One bar on each side keeps a 37.5 kg battery from jumping when a rail trolley hits a joint. It also carries the edge of a sheet cover. 120 a year.

Heights are from the two chassis flanges that the bar rests on; y is from midway between its end screws, and x from the trolley's centreline.
- End screws: M6 at x = 128, y = ±566.
- The battery's top is 2.5 mm below the flanges, with 3 mm rubber pads on it. It lies from y = -514 to -170.
- Filler caps reach out to x = 98 and must stay free. The battery ends at x = 170.
- The cover's skirt hangs with its inner face at x = 116. M5 screws hold it at y = ±450, height 20.
- Upward jolt: 370 N.
- Acid mist is possible.

The bar has to press downward on a battery and offer an upright face to a cover. Rolled angle does both without a fold, so I saw 30 × 30 × 3 mm S235 angle to 1162 mm and paint it.

The flat leg covers x = 113 to 143, clear of the caps and well inside the battery's edge. Its two screw slots run along it, 6.6 mm wide and 10 mm long, with their middles 15 mm from the ends. Two flanges welded in 1132 mm apart can easily be 2 mm out. Round 6.6 mm holes would take up only 0.6 mm of error between the screws; the slots take up 4 mm.

On paper the bar squeezes the 3 mm pads by 0.5 mm. In truth it bends before the rubber gives, and presses the battery down with about 80 N. That stops rattling only if the battery sits less than 0.5 mm low, so any gap at the pads must be packed with rubber sheet at fitting, until the bar presses again.

The upright leg stands on the inboard edge, with its outer face at x = 116, right against the cover's skirt. Two holes tapped M5, 900 mm apart and 20 mm up, take the cover's screws.

The jolt acts 224 mm from one screw: 370 × 224 × 908 / 1132 = 66 N m. An angle loaded along one leg also sways sideways, and I don't count on the thin cover to stop that. Free to sway, it sees about 133 MPa, 57% of yield, and rises about 2.3 mm over the battery. It still holds.

The model, in build123d:

```python
"""Hold-down.

z runs along the bar from one end, so that the brief's y = 0 lies at z = 581. x runs outboard from the brief's x = 113, and y up from the flanges.
Only the sizes and holes that lead to the hold-down count here; the others, with their comments, belong to other parts of the trolley.
"""

import math
from build123d import *

OUTER_TUBE = (40, 60, 3, 6)
INNER_TUBE = (30, 60, 4, 6)
BASE_TUBE, CYLINDER_TUBE = (40, 60, 4, 6), (30, 60, 5, 7.5)  # thicker walls in the frames that are bent most
BEAM_TUBE = (80, 40, 4, 6)
TUBE_50 = (50, 50, 4, 6)
TUBE_45 = (45, 45, 4, 8)
TUBE_40 = (40, 40, 4, 6)
TUBE_35 = (35, 35, 3, 6)
DECK_TUBE = (40, 25, 2, 3)
GUARD_TUBE = (30, 30, 2, 3)
GATE_TUBE = (25, 25, 2, 3)
CHANNEL = (50, 40, 4)  # web, legs, wall; drawn without its root radius of 4
CLEAR = {3: 3.4, 4: 4.5, 5: 5.5, 6: 6.6, 8: 9, 10: 11, 12: 13, 14: 15}  # clearance holes for screws
TAPPING_PILOT = {2.9: 2.3, 4.8: 3.8}
RIVET_NUTS = {6: (9, 13, 13.7, 6.5), 8: (11, 16, 15.4, 8)}
SHOULDER_D = 10
SHOULDER_THREAD = 13
SHOULDER_PLAY = 0.3
RAIL_D = 51
GAUGE = 550
HALF_FRAME = 220
FLANGE_T = 10
FLANGE_PLAY = 2.5
UNIT_Z = 35.8
WHEEL_X = HALF_FRAME + UNIT_Z
WHEEL_WIDTH = (GAUGE + RAIL_D) / 2 + FLANGE_PLAY + FLANGE_T - WHEEL_X
WHEEL_PLAY, AXLE_THREAD = 0.2, 26
AXLE_HALF = WHEEL_X + WHEEL_WIDTH + WHEEL_PLAY  # the end discs seat on the axle, so that their bolts don't load the bearings
ARM = 1700
RISE = 1110
RISE_CLOSED = 63
OUTER_X = 150
PIN_D = 25
PIVOT_D = 30
PIVOT_HEAD = (38, 2.5)
BOSS_D, BUSH_BOSS_D, BOSS_PROUD, END_PLAY = 40, 45, 3, 0.5  # a boss stands proud by the leg of its weld
PIVOT_BUSH, PIVOT_BUSHES = (34, 42, 2), {"Long pivot bush": 26, "Short pivot bush": 16}  # outside, flange, wall; lengths, from the inner arm outward
BUSH_BOSS_L = OUTER_TUBE[0] + 2 * BOSS_PROUD
BUSH_BOSS_X = OUTER_X - BUSH_BOSS_L / 2
SLEEVE_X, SLEEVE_END = BUSH_BOSS_X - PIVOT_BUSH[2] - END_PLAY, 176
PIN_BOSS_L = SLEEVE_END - SLEEVE_X  # as long as an axle's sleeve, which takes its place at the slide axle and the platform's anchor
PIN_BOSS_X = SLEEVE_X - PIN_BOSS_L
PIN_HEAD_X = BUSH_BOSS_X + BUSH_BOSS_L + PIVOT_BUSH[2] + END_PLAY
NIPPLE_SEAT, NIPPLE_THREAD, GREASE_WAYS = (18, -10), 8, (5, 3)  # the nipple is sunk in the pin, clear of the tracks: diameter and floor; the way along the pin, and out
GREASE_OUTLET = -END_PLAY - PIVOT_BUSHES["Short pivot bush"] - 4
SPRING_PIN_D = 6
SPRING_PIN_AT = 10
CROSS_TUBE_D = 35
CLAMP_AT = (710, 1000, 1230, 1560)
BEAM_CLAMP_X = 62
CABLE_POST = (16, 34)
PROP_X = 55.5
KEEPER_HEAD, KEEPER_R = (48, 4), 18.5  # a screw through its head locks a cylinder pin to its lug, so that it turns in the eye's bush only
STOW = 125
GUIDE_D = 20
GUIDE_SLEEVE, GUIDE_SLEEVE_END, COLLAR = (32, 21, 60), 222, (32, 25)
LOCK_X = 203
LOCK_THREAD = (20, 1.5, 33)
LOCK_PIN = 10
LEG_TOP = 715
LEG_CAP_T = 8
JACK_UP = 188
JACK_DOWN = 20
JACK_D = 20
BLOCK_T = 20
THRUST = (35, 10)
JACK_FLOAT = 8
THRUST_SLEEVE = (26, 20.5, 20)
THRUST_Z = LEG_TOP - THRUST_SLEEVE[2] - THRUST[1]
JACK_COLLAR_Z = THRUST_Z - COLLAR[1]
FLAG_COLLAR_Z = JACK_COLLAR_Z - 20 - COLLAR[1]
FOOT_SENSOR_Z = FLAG_COLLAR_Z + COLLAR[1] - 3
GREASE_Z = 470
RAISED_SENSOR_Z = FLAG_COLLAR_Z - JACK_FLOAT - 14
JACK_NUT_Z, NUT_SPIGOT = FLAG_COLLAR_Z - JACK_UP - BLOCK_T, (28.5, 10)
STOP_PIN, JACK_TIP = (5, 24), (15, 18)
STOP_PIN_Z = JACK_NUT_Z - NUT_SPIGOT[1] - JACK_DOWN - STOP_PIN[0] / 2
CRANK_D = 10
CRANK_WASHER_T = 3
CRANK_Z = LEG_TOP + LEG_CAP_T + CRANK_WASHER_T + JACK_FLOAT + CRANK_D / 2
JACK_TO = CRANK_Z + 15
TRANSFER_YS = (640, 1860)
WEB_TOP = 520
HOLD_DOWN = (30, 3)
HOLD_DOWN_SCREW = 19
HOLD_DOWN_SLOT = (10, CLEAR[6])  # length along the bar, and width: the flanges are welded in separately, and can be 2 out
POLE_COVER_SCREWS = (900, 540)
POWER_X = -105
EAR = 10
MODULES = {  # on the backplate: size and place
    "Fuse": ((30, 60, 45), (POWER_X, -72)),
    "Contactor": ((44, 56, 45), (POWER_X, 0), (POWER_X, 70)),
    "PLC": ((90, 90, 58), (-10, 35)),
    "Drive controller": ((70, 120, 42), (95, 35)),
    "Tilt sensor": ((40, 40, 22), (100, -70)),
}
SENSOR_D = 12
ANGLE_SENSOR_AT = 70
POST_BRACKET = (50, 15)
POST_FACE = HALF_FRAME + POST_BRACKET[1]
DECK_SCREW_X = 130
POST_BOLT_ZS = (35, 125)
POST_BOLT_HOLE = 11
SPACER = (12, CLEAR[8], GUARD_TUBE[1])
GATE_LUG_HOLE = 23
GATE_HINGE_X = POST_FACE - GATE_LUG_HOLE
CONSOLE_Z = 975
CONSOLE_BOLTS = (22, 54)
CLIP_X = 60
CLIP_SCREW = 13.5
X, Y, Z = Vector(1, 0, 0), Vector(0, 1, 0), Vector(0, 0, 1)
UP = (Align.CENTER, Align.CENTER, Align.MIN)


def at(origin, z=Z, x=None):
    """A place whose z points the given way."""
    return Plane(origin, x_dir=x or (Y if abs(Vector(z).X) > 0.9 else X), z_dir=z).location


def span(rise):
    return math.sqrt(ARM**2 - rise**2)


SLIDE = span(RISE)
HOLD_DOWN_YS = (TRANSFER_YS[0] + TUBE_50[0] / 2 + HOLD_DOWN_SCREW, TRANSFER_YS[1] - TUBE_50[0] / 2 - HOLD_DOWN_SCREW)
HOLD_DOWN_L = HOLD_DOWN_YS[1] - HOLD_DOWN_YS[0] + 30
ANGLE_SENSOR = MODULES["Tilt sensor"][0]


def across(section, way, z, diameter, walls=2):
    """A hole through one wall or both of a tube along z."""
    size = section[0] if way.X else section[1]
    return (Z * z - way * size / 2, way, diameter, size if walls == 2 else section[2] + 1)


def angle_bar(size, wall, length):
    with BuildPart() as bar:
        with BuildSketch():
            Polygon((0, 0), (size, 0), (size, wall), (wall, wall), (wall, size), (0, size), align=None)
        extrude(amount=length)
    return bar.part


PIVOTS = (0, ARM / 2, ARM)
POST_BOLTS = {"End post": POST_BOLT_ZS, "Middle post": [*POST_BOLT_ZS, *[CONSOLE_Z + z for z in CONSOLE_BOLTS]]}
HOLES = {
    "Outer arm": [across(OUTER_TUBE, X, s, BUSH_BOSS_D) for s in PIVOTS],
    "End arm": [across(OUTER_TUBE, X, s, BUSH_BOSS_D if s else BOSS_D) for s in PIVOTS],
    "Inner arm": [across(INNER_TUBE, X, s, BOSS_D) for s in PIVOTS] + [across(CYLINDER_TUBE, X, s, RIVET_NUTS[6][0], 1) for s in CLAMP_AT],
    "Cross tube": [(Y * -CROSS_TUBE_D / 2, Y, SPRING_PIN_D, CROSS_TUBE_D)],
    "Pin boss": [((0, -BOSS_D / 2, SPRING_PIN_AT), Y, SPRING_PIN_D, BOSS_D)],
    "Pivot pin": [((0, -PIVOT_D / 2, PIN_BOSS_X + SPRING_PIN_AT - PIN_HEAD_X), Y, SPRING_PIN_D, PIVOT_D), ((0, -PIVOT_D / 2, GREASE_OUTLET), Y, GREASE_WAYS[1], PIVOT_D / 2)],
    "Grease way": [(Z * PIVOT_HEAD[1], -Z, d, PIVOT_HEAD[1] - z) for d, z in (NIPPLE_SEAT, (GREASE_WAYS[0], GREASE_OUTLET - 4), (6, NIPPLE_SEAT[1] - NIPPLE_THREAD))],
    "Pivot axle": [(Y * -PIN_D / 2, Y, SPRING_PIN_D, PIN_D)],
    "Cylinder pin": [((KEEPER_R, 0, KEEPER_HEAD[1]), -Z, CLEAR[6], KEEPER_HEAD[1])],
    "Cable post": [(Z * CABLE_POST[1], -Z, 8, SHOULDER_THREAD + 5)],
    "Outer beam": [across(BEAM_TUBE, -Y, BEAM_CLAMP_X, RIVET_NUTS[6][0], 1)],
    "Inner beam": [across(BEAM_TUBE, Y, PROP_X, RIVET_NUTS[8][0], 1)],
    "Track": [((0, 0, 0), Y, BOSS_D, CHANNEL[2] + 1)]  # for the anchor; the slide axle goes in with the stack closed, or held up
    + [((0, 0, z), Y, PIN_D + 1, CHANNEL[2] + 1) for z in (span(RISE_CLOSED), SLIDE)],
    "Arm socket": [across(TUBE_50, -Y, side * LOCK_X, LOCK_THREAD[0] + 1, 1) for side in (-1, 1)],
    "Stabiliser arm": [across(TUBE_40, -X, LOCK_X + shift, LOCK_PIN + 2, 1) for shift in (0, STOW)],
    "Leg": [*[across(TUBE_45, -Y, z, SENSOR_D, 1) for z in (FOOT_SENSOR_Z, RAISED_SENSOR_Z)], across(TUBE_45, X, GREASE_Z, 6, 1)],
    "Inner leg": [across(TUBE_35, X, STOP_PIN_Z, 10)],  # to drive the stop pin
    "Collar": [((0, -COLLAR[0] / 2, COLLAR[1] / 2), Y, SPRING_PIN_D, COLLAR[0])],
    "Guide rod": [((-GUIDE_D / 2, 0, z), X, SPRING_PIN_D, GUIDE_D) for z in (GUIDE_SLEEVE_END - GUIDE_SLEEVE[2] - COLLAR[1] / 2, GUIDE_SLEEVE_END + STOW + COLLAR[1] / 2)],
    "Jack screw": [((-JACK_TIP[0] / 2, 0, STOP_PIN_Z), X, STOP_PIN[0], JACK_TIP[0]), *[((0, -JACK_D / 2, z + COLLAR[1] / 2), Y, SPRING_PIN_D, JACK_D) for z in (FLAG_COLLAR_Z, JACK_COLLAR_Z)],
                   ((0, -JACK_D / 2, CRANK_Z), Y, CRANK_D + 0.1, JACK_D), (Z * JACK_TO, -Z, 6, JACK_TO - CRANK_Z)],
    "Foot block": [(Z * BLOCK_T, -Z, 16, BLOCK_T)],
    "Axle": [(Z * side * AXLE_HALF, -Z * side, 10, AXLE_THREAD) for side in (-1, 1)],
    "Hold-down": [((HOLD_DOWN[1], POLE_COVER_SCREWS[1] - WEB_TOP, (HOLD_DOWN_L + i * POLE_COVER_SCREWS[0]) / 2), -X, 5, HOLD_DOWN[1]) for i in (-1, 1)],
    "Deck rib": [across(DECK_TUBE, -Y, side * DECK_SCREW_X, TAPPING_PILOT[4.8], 1) for side in (-1, 1)] + [across(DECK_TUBE, Y, CLIP_X + CLIP_SCREW, TAPPING_PILOT[4.8], 1)],
    "Post bracket": [((0, -POST_BRACKET[1] / 2, z), Y, POST_BOLT_HOLE, POST_BRACKET[1]) for z in POST_BOLT_ZS],
    **{post: [across(GUARD_TUBE, Y, z, SPACER[0]) for z in heights] for post, heights in POST_BOLTS.items()},
    "Gate rail": [across(GATE_TUBE, Y, GATE_HINGE_X, SHOULDER_D + SHOULDER_PLAY)],
}
HOLES["Base arm"] = HOLES["End arm"] + [across(BASE_TUBE, X, ANGLE_SENSOR_AT + i * (ANGLE_SENSOR[0] + EAR) / 2, 4, 1) for i in (-1, 1)]
HOLES["Cylinder arm"] = HOLES["Inner arm"]
blank = angle_bar(*HOLD_DOWN, HOLD_DOWN_L)
holes = HOLES["Hold-down"]

with BuildPart() as piece:
    add(blank)
    for start, way, diameter, depth in holes:
        with Locations(at(start, way)):
            Cylinder(diameter / 2, depth, align=UP, mode=Mode.SUBTRACT)
    for z in (15, HOLD_DOWN_L - 15):  # slots for the end screws
        with BuildSketch(Plane((HOLD_DOWN[0] / 2, 0, z), x_dir=Z, z_dir=Y)):
            SlotOverall(*HOLD_DOWN_SLOT)
        extrude(amount=HOLD_DOWN[1], mode=Mode.SUBTRACT)

result = piece.part
```
